A motor's front bearing sits in an iron hub and must not move rearward. Design the piece that holds it there.

From the bearing's rear face, rearward positive: the outer ring spans 43.4 to 52 mm in diameter, and the turning inner ring is 33.6 mm outside. The hub is 76 mm across and ends at -0.2. Three M5 screws come through it from the front at radius 32, 120 degrees apart, and their tips reach 5.9. The shaft behind the bearing is 31 mm. A turning ring, 62 mm across, begins at 12.9, so stay below 11.

Thrust is 392 N rearward, at about 80 °C in grease vapour. 6,000 a year.

The screws arrive from the front, so this piece has to be their nut as well as the clamp. A flat steel ring does both.

It is 6 mm thick, which matches the 5.9 mm the screws reach and gives the M5 threads about seven turns. Thrust adds only 392 / 3 = 131 N to each screw. The 45 mm bore overlaps the outer ring by 3.5 mm all round and stays 5.7 mm clear of the turning inner ring. The outside is 76 mm, as the hub.

Since the hub ends 0.2 mm short of the bearing, the ring bears on the bearing first and clamps it. S235 is pierced and blanked in one stroke of a compound die, so bore and outside are concentric. Then the three holes are drilled and tapped and the ring is zinc plated.

CAD program (FreeCAD, mm):

```python
"""Bearing retainer."""

import math

import FreeCAD as App
import Part
from FreeCAD import Vector

RETAINER_R = 32
RETAINER_ANGLE = 90
RETAINER_D, RETAINER_BORE, RETAINER_T = 76, 45, 6


def ring(bore, outside, height):
    return Part.makeCylinder(outside / 2, height).cut(Part.makeCylinder(bore / 2, height))


retainer = ring(RETAINER_BORE, RETAINER_D, RETAINER_T)
holes = []
for i in range(3):
    angle = math.radians(RETAINER_ANGLE + i * 360 / 3)
    position = Vector(RETAINER_R * math.cos(angle), RETAINER_R * math.sin(angle), 0)
    holes.append(Part.makeCylinder(5 / 2, RETAINER_T, position))
retainer = retainer.cut(holes)

result = retainer
Part.show(result)
```
